The user of a small drone switches it on, and stops it in an emergency, by pressing this piece with a fingertip. It works in a 2.8 mm round hole through a rear wall 0.95 mm thick. Take as datum the plane 1.0 mm inside the wall's outer face. On the hole's axis, 0.8 mm behind it, lies the plunger of a switch that needs 3 N and travels 0.25 mm. The edge of a circuit board lies 1.45 mm behind the same plane. The wall is split level with the hole's axis: with board and switch already in place, the piece is laid from above into the lower half of the hole, and the housing's upper part then closes over it. It must not fall out, and must never hold the switch down by itself. 50,000 are needed a year.

A plain round shape does all of this, injection moulded in ABS. The stem is 2.6 mm across, so it slides in the hole with 0.1 mm all round. A flange of 3.8 mm behind the wall keeps it from falling out.

The flange is 0.5 mm thick, which leaves 0.3 mm to the plunger. That free stroke is deliberate: small errors in wall, board or switch use it up before they can hold the switch shut. The cap may rattle slightly in it.

With the switch's 0.25 mm the full stroke is 0.55 mm. The stem is 1.75 mm long from the flange, so it stands 0.75 mm out of the wall at rest and still 0.2 mm when fully pressed, and a fingertip can always finish the stroke. The crown has a 0.6 mm radius for the finger.

CAD program (FreeCAD, mm):

```python
"""Power button."""

import FreeCAD as App
import Part
from FreeCAD import Vector

BUTTON_D = 2.6
BUTTON_L = 1.75
BUTTON_FLANGE_D = 3.8
BUTTON_FLANGE_T = 0.5
BUTTON_CROWN_R = 0.6


def make_power_button():
    button = Part.makeCylinder(BUTTON_D / 2, BUTTON_L)
    crown = [
        e
        for e in button.Edges
        if isinstance(e.Curve, Part.Circle) and abs(e.CenterOfMass.z - BUTTON_L) < 1e-6
    ]
    button = button.makeFillet(BUTTON_CROWN_R, crown)
    flange = Part.makeCylinder(
        BUTTON_FLANGE_D / 2, BUTTON_FLANGE_T, Vector(0, 0, -BUTTON_FLANGE_T)
    )
    return button.fuse(flange).removeSplitter()


result = make_power_button()
Part.show(result)
```
